Four sockets on a bench balance's main board come out at the rear, and the gap around them has to be closed. Datum: pan axis x 0, y 0, with y rearward; bench z 0; mm.

The housing has a notch there, 130 wide at z 11, its sides leaning inward 3°, its top at z 36.5. The housing's rear face is at y 148.

The chassis underside is at z 8, with M3 threads at (±48, 132). A rubber foot, 15 across, stands at (0, 122).

The board ends at y 145 and its top is at z 19.6. From there up, the sockets and plugs need these openings, width × height: 9-pin serial, x −38, 31.6 × 13; USB-B, x 0, 12.8 × 11.6; USB-A, x 21, 15.2 × 8; supply, x 52, 9.8 × 11.6.

A missed plug may push with 20 N, at worst at the top edge. Hands and wet cloths reach it. Make 3,000 a year.

The plate has to close a notch in the housing but fix to the chassis underside, so it is an L: one leg under the chassis, the other upright behind the board. It is laser-cut from 1 mm stainless 304 and bent once, with a 1 mm inside radius. Stainless needs no coating against wet cloths. The laser leaves edges sharp enough to cut a hand, so all of them, openings and holes too, are deburred on both faces, to about 0.2 mm, while the plate is still flat. The model draws them square and carries this as a note.

The upright is 128 mm wide at the foot and tapers 3° a side like the notch, which leaves an even gap of about 1 mm at the sides. Its outer face is at y 147, just inside the housing's rear face.

About 58 mm of width is left beside the four openings, but a plug pushes at one point, so that width doesn't share the load evenly. The worst places are the two top corners. The post outside the supply opening is only 6.7 mm wide at its foot. If it takes all 20 N, 16.7 mm above its foot, the stress is 6 × 20 × 16.7 / (6.7 × 1²), about 300 MPa. The post outside the serial opening is 9.8 mm wide and sees about 205 MPa in the same way. The strip over that opening, 3.4 mm high and 31.6 mm long, is held at both ends and sees about 6 × (20 × 31.6 / 8) / (3.4 × 1²) = 139 MPa. Stainless 304 starts to yield at about 205 MPa. A flat section folds only at 1.5 times the load that starts it yielding, which is about 308 MPa in these sums, so the 6.7 mm post would stay slightly bent if it stood alone, but not fold. It doesn't stand alone: the strip over the supply opening, 4.8 mm high and only 9.8 mm long, passes part of the push on to the 18.5 mm post beyond. So 1 mm holds, but with little to spare at both corners.

The openings start 0.3 mm below the board's top, to clear the socket shells. The lower leg has two 3.4 mm screw holes and a notch 18 mm wide that passes the rubber foot with 1.5 mm to spare.

The model, in CadQuery:

```python
"""Port plate."""

from math import radians, tan
import cadquery as cq

SHUT = 3  # the edges of a moulding's openings lean so far, as the mould's halves shut on each other there

BASE_REAR = 148
SKIRT_Z = 11
FLOOR_Z = 8
REAR_FOOT = (0, 122)
PORT_SCREWS = [(48, 132), (-48, 132)]
PORT_W, PORT_Y, PORT_TOP = 128, 146, 36
PORTS = [(-38, 31.6, 13), (0, 12.8, 11.6), (21, 15.2, 8), (52, 9.8, 11.6)]  # x, width, height: D-sub 9, USB-B, USB-A, DC 5.5 x 2.1
PCB = 1.6
MAIN_Z = 18
SHEET = 1

# Sheet with a square bend; all laser-cut edges, drawn square here, are deburred to about 0.2 mm before bending
front = PORT_SCREWS[0][1] - 6
plate = (
    cq.Workplane("YZ")
    .moveTo(front, FLOOR_Z - SHEET)
    .lineTo(PORT_Y - SHEET, FLOOR_Z - SHEET)
    .tangentArcPoint((PORT_Y + SHEET, FLOOR_Z + SHEET), relative=False)
    .lineTo(PORT_Y + SHEET, PORT_TOP)
    .lineTo(PORT_Y, PORT_TOP)
    .lineTo(PORT_Y, FLOOR_Z + SHEET)
    .tangentArcPoint((PORT_Y - SHEET, FLOOR_Z), relative=False)
    .lineTo(front, FLOOR_Z)
    .close()
    .extrude(PORT_W / 2, both=True)
)

top = PORT_W / 2 - (PORT_TOP - SKIRT_Z) * tan(radians(SHUT))  # tapered like the housing's notch
notch = (
    cq.Workplane("XZ")
    .polyline([
        (PORT_W / 2, 0), (PORT_W / 2, SKIRT_Z), (top, PORT_TOP),
        (-top, PORT_TOP), (-PORT_W / 2, SKIRT_Z), (-PORT_W / 2, 0),
    ])
    .close()
    .extrude(-BASE_REAR)
)
plate = plate.intersect(notch)

# Clearance for the rear foot
plate = plate.cut(
    cq.Workplane("XY").box(18, REAR_FOOT[1] + 9, FLOOR_Z, centered=(True, False, False))
)

for x, w, h in PORTS:
    port = (
        cq.Workplane("XY", origin=(x, PORT_Y, MAIN_Z + PCB - 0.3))
        .box(w, BASE_REAR - PORT_Y, h + 0.3, centered=(True, False, False))
    )
    plate = plate.cut(port)

screw_holes = cq.Workplane("XY").pushPoints(PORT_SCREWS).circle(3.4 / 2).extrude(FLOOR_Z)
plate = plate.cut(screw_holes)

result = plate
```
